A surveying instrument's foot plate is held on its tripod by this part, which also clamps the springs that hold the levelling screws down.

Heights are from the plate's underside.

- The plate has a through thread M22 x 1 in a boss from 2 to 11 mm.
- On the plate lie two spring leaves and a steel disc, with holes of 22.5 mm. Their stack ends at 14.7 mm and has to be clamped down against about 80 N.
- The tripod's 5/8"-11 UNC screw comes from below. Tightened by hand, it pulls with about 1 kN.
- An optical plummet looks down through the middle.
- Nothing may stand above 19.5 mm, where the levelling base comes down.
- It is fitted from above. At the depot it is tightened again with the levelling base on, when it can be reached only from the side.
- Outdoor use; 3,000 a year.

One turned piece can carry both threads on one axis. It is brass C360, which cuts clean threads and doesn't rust to the tripod's screw, and it is painted black.

The outside thread M22 x 1 runs from 2.5 to 11 mm. Over those 8.5 mm, 1 kN shears roughly 280 mm² of thread at under 4 MPa. Above it a plain neck of 20.4 mm passes through the leaves and the disc; its wall over the tripod thread is still 2.3 mm. A 30 mm flange, chamfered by 0.3 mm, then bears on the disc, 3.45 mm beyond the hole all round when the disc lies centred, and still 2.4 mm on the narrow side when it lies against the neck.

The 5/8"-11 thread goes right through, 16.1 mm long, so the tripod's screw finds its full length and the plummet its view. The top lies at 18.6 mm, 0.9 under the limit. Eight holes of 2 mm in the flange's rim take a tommy bar from the side.

Nothing in the nut's shape locks it, and the tripod's screw, tightened from below, drags it the way that undoes it. With friction of 0.15 throughout, 1 kN gives about 1.6 N m of drag in the tripod thread against about 2 N m under the flange, too little to spare once the screw is gritty. So the M22 thread goes in with low-strength thread locker, on its top two turns only. At 3 to 5 MPa over 140 mm² that holds 5 to 8 N m. A 2 mm tommy bar bends at about 1.5 N m and can't break it, so at the depot the nut is turned by a hook spanner 3 mm thick, with a 2 mm pin in one of the holes. It is tightened to 10 N m, which puts about 700 N on the pin; friction and what is left of the locker then hold it against some 7 N m, and no new locker is needed.

CAD program (FreeCAD, mm):

```python
"""Centre nut."""

import math
import FreeCAD as App
import Part
from FreeCAD import Vector

DRILL_POINT = 0.3  # height of a 118 degree point, in diameters


def polar(radius, degrees, z=0):
    return Vector(radius * math.cos(math.radians(degrees)), radius * math.sin(math.radians(degrees)), z)


def around(first, count):
    return [first + 360 * k / count for k in range(count)]


def drill(part, holes):
    """Drills these holes (at, way, d, depth) in the part."""
    tools = []
    for at, way, d, depth in holes:
        shank = Part.makeCylinder(d / 2, depth + 0.5, at - way * 0.5, way)
        point = Part.makeCone(d / 2, 0, DRILL_POINT * d, at + way * depth, way)
        tools.append(shank.fuse(point))
    return part.cut(tools)


def lathe(points):
    """Revolves a turned piece's section of points (diameter, z)."""
    corners = [Vector(d / 2, 0, z) for d, z in points]
    section = Part.Face(Part.makePolygon(corners + corners[:1]))
    return section.revolve(Vector(0, 0, 0), Vector(0, 0, 1), 360)


PLATE_TOP = 11
SPRING_PLATE_T = 0.76
DISC_Z = PLATE_TOP + 2 * SPRING_PLATE_T
NUT_Z = DISC_Z + 2.2
BOTTOM, TOP = 2.5, 18.6
EDGE = 0.3  # lead-in
CENTRE_THREAD, TRIPOD_THREAD = 22, 15.875  # 5/8"-11 UNC tripod screw, ISO 12858-2
CENTRE_NUT = [
    # outside, going up
    (CENTRE_THREAD - 2 * EDGE, BOTTOM),
    (CENTRE_THREAD, BOTTOM + EDGE),
    (CENTRE_THREAD, PLATE_TOP),
    (20.4, PLATE_TOP),
    (20.4, NUT_Z),
    (30, NUT_Z),
    (30, TOP - EDGE),
    (30 - 2 * EDGE, TOP),
    # inside, going down
    (TRIPOD_THREAD + 2 * EDGE, TOP),
    (TRIPOD_THREAD, TOP - EDGE),
    (TRIPOD_THREAD, BOTTOM + EDGE),
    (TRIPOD_THREAD + 2 * EDGE, BOTTOM),
]
TOMMY_HOLES = [(polar(15, a, NUT_Z + 2), polar(-1, a), 2, 3) for a in around(10, 8)]

nut = lathe(CENTRE_NUT)
nut = drill(nut, TOMMY_HOLES)

result = nut
Part.show(result)
```
